We need the lug that holds the foot of the lift cylinder on a balancing arm. Two of them stand on a shelf, 33.6 mm apart, and carry a 30 mm pin on which the cylinder's eye swings. Take the pin axis as datum. The shelf's top is 49 below it, and the shelf runs 67 outward from the pin and much further inward. The cylinder's mounting plate, 220 square, has its underside 57 above the pin and leans up to 3.4° in use. A 42 mm shim bears on each face of the lug, and outside it comes a 44 mm cap that keeps the pin in. The cylinder pulls upward with 12 kN at most, shared by the pair. The pin must slide in by hand through both lugs. We build 240 a year.

Each lug takes 6 kN. I cut it from 15 mm S235 plate and weld it to the shelf. On the pin that is 6,000 / (30 x 15) = 13 MPa, and beside the hole 6,000 / (38 x 15) = 11 MPa, so strength doesn't set the size.

The outline does more. A radius of 34 round the pin leaves 12 mm beyond the cap and stays 23 below the cylinder's plate, enough for its lean. From there the sides run tangentially down to a foot 110 long. That spreads the pull along the weld and still leaves 12 mm of shelf at the outer end for the bead.

Welding will pull the pair out of line. So the eye is drilled and reamed through both lugs once they stand on the shelf. A 1 mm chamfer on the outer face leads the pin in.

The part in build123d (millimetres):

```python
"""Shelf lug, lying on its inner face: the pin's axis is z, and up is +y.

SHELF_Z (the shelf's underside) and EYE_Z (the pin) are heights over the floor.
"""

import math
from build123d import *

LEAD_IN = 1
SHELF_Z = 1652
SHELF_T = 20
EYE_Z = 1721
LUG_T = 15
LUG_W = 110
LUG_R = 34
PIN_D = 30


def polar(r, angle):
    return r * math.cos(math.radians(angle)), r * math.sin(math.radians(angle))


def lead_in(piece, *rims, size=LEAD_IN):
    """Chamfers the circles (diameter, z) about the piece's axis."""
    circles = [e for e in piece.edges().filter_by(GeomType.CIRCLE) if math.hypot(e.arc_center.X, e.arc_center.Y) < 1e-6]
    chamfer([e for e in circles for d, z in rims if abs(2 * e.radius - d) < 1e-6 and abs(e.arc_center.Z - z) < 1e-6], size)


width = LUG_W
height = EYE_Z - SHELF_Z - SHELF_T
radius = LUG_R
thickness = LUG_T
hole = PIN_D

with BuildPart() as piece:
    with BuildSketch():
        with BuildLine():
            reach = math.hypot(width / 2, height)
            touch = polar(radius, math.degrees(math.acos(radius / reach) - math.atan2(height, width / 2)))
            Polyline((-touch[0], touch[1]), (-width / 2, -height), (width / 2, -height), touch)
            ThreePointArc(touch, (0, radius), (-touch[0], touch[1]))
        make_face()
    extrude(amount=thickness)
    Hole(hole / 2)
    lead_in(piece, (hole, thickness))

result = piece.part
```
